An 80 g recording camera rides on this part, strapped down, at the nose of a quadcopter. Four rubber dampers carry it and keep the rotor shake away.

From the centre of the part, the dampers are 15.5 mm to each side and 16 mm ahead and behind. Each ends in a button with a neck of 6.9 mm and a groove 1.2 mm wide, which has to grip. The part moves 3 mm up and down and rocks by 8 degrees. Behind it the body's side walls rise, 41.5 mm apart, and a deck between them begins 29.75 mm behind the centre; the part must touch neither. Cameras differ, so straps should fit both lengthways and across, and a lead may come up from below. Quantity: 2,000 a year.

Nothing here is heavily loaded, so the dampers set the shape. I rout the plate from 1.5 mm phenolic laminate, which is 0.3 mm thicker than the damper's groove and so is gripped without rattle.

The four holes are 6.5 mm, to squeeze the 6.9 mm necks, and both edges are chamfered 0.3 mm so that they don't cut the rubber. Each hole sits in a rounded lobe of 5 mm radius, which leaves 1.75 mm of laminate round it. That makes the plate 41 × 42 mm. It ends 21 mm behind the centre, 8.75 mm short of the deck, and its rounded rear corners pass inside the rising walls.

Four slots of 13 × 3.5 mm lie round the middle at 11 mm radius, one on each side, so a strap can run either way. The 9.5 mm centre hole passes a lead. A shallow notch is cut into the left and right edges.

CAD program (build123d, mm):

```python
"""Camera plate."""

from build123d import *

SHEET = 1.5
LEAD_IN = 0.3
CORNER = 1.0  # inside corners of routed plates
DAMPERS_APART = (31, 32)
DAMPER_HOLE = 6.5
LOBE_R, CAMERA_SIDE = 5, 41
NOTCH_X, NOTCH_MOUTH, NOTCH_FLOOR = 17.5, 16.5, 12.5
CAMERA_HOLE, CAMERA_SLOT, CAMERA_SLOT_R = 9.5, (13, 3.5), 11


def rounded(corners):
    """A polygon of (x, y, radius) corners, facing up."""
    if sum(a[0] * b[1] - b[0] * a[1] for a, b in zip(corners, (*corners[1:], corners[0]))) < 0:
        corners = corners[::-1]
    with BuildSketch() as shape:
        Polygon(*[c[:2] for c in corners], align=None)
        for x, y, radius in corners:
            if radius:
                fillet(shape.vertices().sort_by_distance((x, y, 0))[0], radius)
    return shape.sketch


def with_mirror(sketch):
    with BuildSketch() as pair:
        add(sketch)
        mirror(about=Plane.YZ)
    return pair.sketch


def camera_holes():
    """Lead hole, four strap slots and the four damper seats."""
    with BuildSketch() as holes:
        Circle(CAMERA_HOLE / 2)
        with PolarLocations(CAMERA_SLOT_R, 4):
            SlotOverall(*CAMERA_SLOT, rotation=90)
        with GridLocations(*DAMPERS_APART, 2, 2):
            Circle(DAMPER_HOLE / 2)
    return holes.sketch


def damper_seats(plate):
    """The edges that would cut into the dampers if they were left sharp."""
    return [e for e in plate.edges().filter_by(GeomType.CIRCLE) if abs(e.radius - DAMPER_HOLE / 2) < 1e-4]


edge, lobe_x, lobe_y = CAMERA_SIDE / 2, DAMPERS_APART[0] / 2, DAMPERS_APART[1] / 2
notches = with_mirror(rounded([(edge, -NOTCH_MOUTH / 2, 0), (edge, NOTCH_MOUTH / 2, 0), (NOTCH_X, NOTCH_FLOOR / 2, CORNER), (NOTCH_X, -NOTCH_FLOOR / 2, CORNER)]))
holes = camera_holes()
with BuildPart() as plate:
    with BuildSketch() as outline:
        Rectangle(CAMERA_SIDE, 2 * lobe_y)
        Rectangle(2 * lobe_x, CAMERA_SIDE)
        with GridLocations(*DAMPERS_APART, 2, 2):
            Circle(LOBE_R)
        fillet([v for v in outline.vertices() if abs(abs(v.Y) - edge) < 1e-4], LOBE_R)
        add(notches, mode=Mode.SUBTRACT)
        add(holes, mode=Mode.SUBTRACT)
    extrude(amount=SHEET)
    chamfer(damper_seats(plate), LEAD_IN)

result = plate.part
```
